Behind the lower part of our machine's rear wall runs a dry vacuum pump that takes 520 W. We need the panel that covers it, lets its heat out and holds two pipe unions. One per machine, 20 a year.

Seen from behind, measure in mm from the lower left corner of the bay, which is 867 wide.
- The panel's face is flush with the posts. The door above begins 438 up.
- Each post has an M5 thread in its side, 255 up and 11 behind the face. The posts are welded, so the bay's width varies by a few millimetres.
- Bulkhead unions with M22 thread, for nitrogen and for the pump's exhaust, sit 790 and 610 across, both 385 up.
- The pump's axis is 305 up.

The panel is taken off for service. It stands in a clean-room building and is wiped down.

Cover, air outlet and pipe bulkhead fit in one sheet. It is 1.5 mm 304, laser-cut, folded to a pan 20 deep and polished. At 20 a year this needs no tools.

The pan is 863 wide, 4 less than the bay. Its left flange is screwed tight to the post. The right flange has a 6.3 hole that slides on a shoulder screw, 6 across and 10 long, so the bay may be 4 narrower or 4.5 wider. With one screw a side, both on one line, only the clamped side would keep the panel from tipping. That is too weak: an M5 screw pulled to 3 kN grips the flange with about 2 x 0.15 x 3000 x 0.004 = 3.6 N m, so 14 N at the lower edge, 255 below the line, would turn the panel, and a hand that wipes it pushes harder. So each flange takes a second screw of the same kind 400 up, in an upright slot, 5.5 wide on the left and 6.3 on the right, each 4 longer than wide. The two screws are 145 apart, so even 100 N at the lower edge loads neither left screw with more than 100 x 400 / 145 = 276 N, and each grips with 2 x 0.15 x 3000 = 900 N. The posts' designer is asked for the second M5 thread in each post, 400 up and 11 behind the face.

Thirty slots of 100 x 8, in six rows from 201 to 334 up, lie level with the pump. They open 23,600 mm². To carry off 520 W with air 10 K warmer takes 520 / (1200 x 10) = 0.043 m³/s, or 1.8 m/s through the slots.

The unions have 22.3 holes above the slots.

The part in CadQuery (millimetres):

```python
"""Pump panel, seen from behind.

The origin is on the face in the middle of the bay, 433.3 across and 217.5 up from its lower left corner; y is up and z points outward.
The heights in the sizes below count from the floor, 105 under the bay, and the unions' x from the machine's middle.
"""

import cadquery as cq


def span(size, middle=0):
    return (middle - size / 2, middle + size / 2)


def size_of(limits):
    return limits[1] - limits[0]


def middle(limits):
    return sum(limits) / 2


WIDTH = 2800
HALF = WIDTH / 2
SKIRT_Z = 105
SKIN = 1.5
PAN = 20
POST = 50
INNER = HALF - POST
REAR_BAY = (2 * INNER - 2 * POST) / 3
PANEL_SCREW_IN = 11  # behind the skin's face
PANEL_PLAY, SHOULDER_SCREW = 4, (6, 10, 9.5)  # a panel is that much narrower than its opening; shoulder, its length and that of the thread
FAR_SLOT_SHIFT = 2  # the second screw of a side has a slot with that much room either way
REAR_SEAM_Z = 540
CLEAR = {3: 3.4, 4: 4.5, 5: 5.5, 6: 6.6, 8: 9, 10: 11, 12: 13.5}


def folded(size, length, plane, bends, depth=PAN, t=SKIN):
    """Sheet with two flanges folded back; the inside radius is one thickness."""
    outer, inner = size / 2, size / 2 - t
    return (
        cq.Workplane(plane)
        .workplane(offset=-length / 2)
        .polyline([
            (outer, -depth), (outer, 0), (-outer, 0), (-outer, -depth),
            (-inner, -depth), (-inner, -t), (inner, -t), (inner, -depth),
        ])
        .close()
        .extrude(length)
        .edges(bends).edges(">>Z[-2]").fillet(t)
        .edges(bends).edges(">Z").fillet(2 * t)
    )


def pan(width, height, sheet=SKIN):
    """A skin panel: face on z = 0, four flanges folded back, corners relieved."""
    sides = folded(width, height - 4 * sheet, "XZ", "|Y", t=sheet)
    ends = folded(height, width - 4 * sheet, "YZ", "|X", t=sheet)
    return sides.union(ends)


def fixed_panel(along, up, screws, sheet=SKIN):
    """Screwed from inside to the post at -x; the other flange slides on shoulder screws, and so takes up the scatter of the welded posts."""
    panel = pan(size_of(along) - PANEL_PLAY, size_of(up), sheet).translate((-PANEL_PLAY / 2, 0, 0))
    first, *far = [(z - middle(up), -PANEL_SCREW_IN) for z in screws]  # the first hole is round and locates the panel
    for d, reach in ((CLEAR[5], -size_of(along)), (SHOULDER_SCREW[0] + 0.3, size_of(along))):
        panel = panel.cut(cq.Workplane("YZ").pushPoints([first]).circle(d / 2).extrude(reach))
        panel = panel.cut(cq.Workplane("YZ").pushPoints(far).slot2D(d + 2 * FAR_SLOT_SHIFT, d).extrude(reach))
    return panel


UTILITY_PANEL = (span(REAR_BAY), (SKIRT_Z, REAR_SEAM_Z), (360, 505))
REAR_BAYS_X = (REAR_BAY / 2 - INNER, 0, INNER - REAR_BAY / 2)
SUPPLY_UNIONS = {"water": (290, 300, 0), "air": (165, 300, 0), "nitrogen": (-560, 490, 0), "pump exhaust": (-740, 490, 0)}  # as seen from behind
UNION_HOLE = 22.3


def union_holes(bay_x):
    points = [(x + bay_x, z - middle(UTILITY_PANEL[1])) for x, z, _ in SUPPLY_UNIONS.values() if abs(x + bay_x) < REAR_BAY / 2]
    return cq.Workplane("XY").pushPoints(points).circle(UNION_HOLE / 2).extrude(-SKIN)


louvres = (
    cq.Workplane("XY", origin=(0, 50, 0))
    .rarray(120, 25, 5, 6)
    .slot2D(100, 8)
    .extrude(-SKIN)
)

result = (
    fixed_panel(*UTILITY_PANEL)
    .cut(louvres)
    .cut(union_holes(REAR_BAYS_X[2]))
)
```
